A filter pack sits in the bore of a vacuum ring and needs a retainer that presses it down and that a user can prise out. Measure heights from the pack's top face, which may lie up to 0.2 mm low.

The bore is 64.5 mm. Its groove has a root of 67.4 mm and a lower wall at -0.25 mm. The upper flank slopes at 30° to the face, from 2.94 mm high at the bore down to 2.11 mm at the root. The way in is a 66 mm mouth, tapering to the bore. Two opposite notches, 3.5 mm wide, reach out to 68.5 mm across for a pick.

Reverse pressure lifts the pack with up to 490 N. Keep at least 55 mm open for the gas. It sees vacuum and 150 °C, and is fitted dry. Quantity: 1,500 a year.

The sloping flank suits round wire, which can slide outward and down as it springs. The groove picks the size. A 2.5 mm wire would reach the root before it touched the flank and lie loose; 3.5 mm would bear only on the groove's upper edge and stand less than 0.5 mm into it. At 3 mm the wire touches pack and flank with its centre line at 63.5 mm. It stands 1 mm into the groove and leaves 60.5 mm open.

I coil it from stainless spring wire to a 66 mm centre line, so that it still presses outward when fitted. The gap is 15°, about 8 mm when seated. As the ring passes the bore, 2 mm remain between the ends. The ends have 0.3 mm chamfers so that they don't scrape the bore.

Between pack and flank the wire wedges fast once friction exceeds 0.27. That is why dry fitting matters under the 490 N.

CAD program (CadQuery, mm):

```python
"""Snap ring. Z = 0 is the wire's mid-height, 1.5 above the pack's top face."""

import cadquery as cq

WIRE = 3
SNAP_D = 63.5  # centre line as fitted: the wire stands 1 into its groove
SNAP_GAP = 15  # degrees: wide enough to leave 2 between the ends as the ring passes the bore
SNAP_END = 0.3  # chamfer

ring = (
    cq.Workplane("XZ")
    .moveTo(SNAP_D / 2, 0)
    .circle(WIRE / 2)
    .revolve(360 - SNAP_GAP, (0, 0, 0), (0, 1, 0))
    .rotate((0, 0, 0), (0, 0, 1), SNAP_GAP / 2)
    .faces("%PLANE")
    .edges()
    .chamfer(SNAP_END)
)

result = ring
```
